A rotary table needs a rating label that shows type, ratings and serial number in a field of at least 50 × 25 mm. It goes on the cable side of the upright, black anodised body, which is a Ø110 cylinder. Measured from the table's underside, the cable ports' spot faces end at 24.5 mm and the chamfer of the top edge starts at 69 mm; the label may stand 0.5 mm proud, sees dry rooms and a body that stays below 100 °C, and is needed 1,000 times a year.

Self-adhesive polyester film follows the cylinder without being formed first and needs no screws in the wall. At 0.2 mm thick, bent to a 55 mm radius, its surface strain is only 0.2 / (2 × 55), or about 0.2 %, so it has little tendency to spring off.

The label is 60 × 30 mm, which leaves a margin round the required field. It covers about 62° of the body and sits from 31.5 to 61.5 mm, so it clears the ports by 7 mm and the top chamfer by 7.5 mm. The corners are rounded to 1.5 mm, because a sharp corner is where a label starts to lift. Laser cutting needs no die for 1,000 pieces a year.

The part in FreeCAD (millimetres):

```python
"""Label."""

from math import degrees

import FreeCAD as App
import Part
from FreeCAD import Vector

BODY_D = 110
LABEL_W, LABEL_H, LABEL_Z, LABEL_T, LABEL_CORNER = 60, 30, 31.5, 0.2, 1.5


def ring_section(inside, outside, low, high):
    corners = [(inside, low), (inside, high), (outside, high), (outside, low), (inside, low)]
    return Part.Face(Part.makePolygon([Vector(d / 2, 0, z) for d, z in corners]))


arc = degrees(LABEL_W / (BODY_D / 2))
section = ring_section(BODY_D, BODY_D + 2 * LABEL_T, LABEL_Z, LABEL_Z + LABEL_H)
section.rotate(Vector(0, 0, 0), Vector(0, 0, 1), 270 - arc / 2)
label = section.revolve(Vector(0, 0, 0), Vector(0, 0, 1), arc)

# The four short edges through the thickness are the label's corners
corner_edges = [e for e in label.Edges if e.Length < 2 * LABEL_T]
label = label.makeFillet(LABEL_CORNER, corner_edges)

result = label
Part.show(result)
```
